Two carbon rods, 4 mm thick, hold up a small cage with a compass and satellite receiver on a model aircraft. The part wanted here joins one rod's upper end to the cage's floor, a 1.6 mm plate. An M3 x 6 screw comes down through that plate on the rod's axis, and the rod ends 7.3 mm below the plate's underside. The cage weighs about 40 g, and full thrust can triple that. The compass sits only a few millimetres above and 25 mm to the side, so nothing here may disturb it. Output is 40,000 a year.

A carbon rod can't hold a thread across its fibres, so the head is a sleeve: the rod is bonded into one end and the screw goes into the other. Steel would pull the compass, and aluminium 6061 doesn't. The shape is round throughout and comes off a bar lathe complete, then gets a thin anodised layer.

It is 6 mm across and 15 mm long. The lower bore is 4.1 mm wide, which leaves a thin film for adhesive, and 8 mm deep, so the rod enters 7.7 mm and doesn't touch the bottom. Above it runs an M3 thread, nearly 7 mm long, of which the screw uses 4.4 mm. The wall round the rod is just under 1 mm, ample for a load of about 1 N.

The part in CadQuery (millimetres):

```python
"""Rod head. z = 0 at the lower end, where the rod enters; the top, at z = 15, meets the underside of the cage's floor."""

import math
import cadquery as cq

ROD_D = 4
HEAD_D, HEAD_LENGTH = 6, 15
HEAD_BORE, HEAD_PLAY = 8, 0.1


def turning(points):
    """The half section of a round piece, from (radius, z) points."""
    return cq.Workplane("XZ").polyline(points).close()


def drill_point(d):
    return d / 2 / math.tan(math.radians(59))


LEAD_IN = 0.3

outer, bore, c = HEAD_D / 2, (ROD_D + HEAD_PLAY) / 2, LEAD_IN
cone = HEAD_BORE + drill_point(2 * bore - 3)
head = turning(
    [(bore, 0), (outer - c, 0), (outer, c), (outer, HEAD_LENGTH), (1.5, HEAD_LENGTH), (1.5, cone), (bore, HEAD_BORE)]
).revolve(360, (0, 0), (0, 1))

result = head
```
